Spray and 1 mm wires must not get in between a gearbox and its rear cover; 50,000 of these seals are needed a year. Measured from the screw's axis, the gearbox's rim is 47 mm wide and runs from y = 23.5 to −39.5, with walls 2.5 mm thick and chamfered corners (6.5 mm upper right, 2.5 mm upper left, 4 mm below). The cover stands 0.8 mm out all round. Its 3.5 mm screws, in 3.9 mm holes at x = ±17.9, y = 17.9 and −33.9, pass through corner pads that hold the gap at 0.8 mm and reach 1.7 mm inward of the screws' centres. Bosses of 3.5 mm radius surround the screws, cut back where they come within 22.4 mm of the axis, and the cover's ribs come within 0.15 mm of the gearbox's inner wall.

The screw holes are themselves a way in, so the seal passes inside all four screws instead of round them. Water that follows a screw then ends in its boss.

I cut it from 1 mm nitrile sheet with a steel-rule die. The pads squeeze it to 0.8 mm, or 20%. The web is 3.05 mm wide throughout, which the die cuts cleanly. Along the sides it covers the 2.5 mm wall and stands out 0.55 mm, still under the cover's rim. Its inner edge follows the wall, clear of the ribs.

At the corners it starts 1.95 mm from the screw's centre, 0.25 mm clear of the pad. Only 1 to 1.5 mm of the web is backed by the boss there, so the corners are the places to watch in the spray test.

The part in FreeCAD (millimetres):

```python
"""Gasket. Drawn unsqueezed. It runs inside the plate's screws, so that their holes don't pass it by."""

import FreeCAD as App
import Part
from FreeCAD import Vector
import math

WALL = 2.5
BOX_HALF = 23.5
BOX_BELOW = 39.5
PLATE_SCREWS = [(x, y) for y in (17.9, -33.9) for x in (17.9, -17.9)]
GASKET_T = 1
GASKET_WEB = 3.05
PLATE_HOLE_D = 3.9


def box_outline(grow=0):
    return Part.makeBox(
        2 * (BOX_HALF + grow),
        BOX_HALF + BOX_BELOW + 2 * grow,
        GASKET_T,
        Vector(-BOX_HALF - grow, -BOX_BELOW - grow, 0),
    )


def corner_blocks(radius):
    """A block round each of the plate's screws, reaching out past the box's corner."""
    blocks = []
    for x, y in PLATE_SCREWS:
        cx = x + math.copysign(10 - radius, x)
        cy = y + math.copysign(10 - radius, y)
        block = Part.makeBox(20, 20, GASKET_T, Vector(cx - 10, cy - 10, 0))
        upright = [e for e in block.Edges if e.BoundBox.ZLength > GASKET_T / 2]
        blocks.append(block.makeFillet(radius, upright))
    return blocks


outline = box_outline(GASKET_WEB - WALL).cut(corner_blocks(PLATE_HOLE_D / 2))
window = box_outline(-WALL).cut(corner_blocks(PLATE_HOLE_D / 2 + GASKET_WEB))

result = outline.cut(window)
Part.show(result)
```
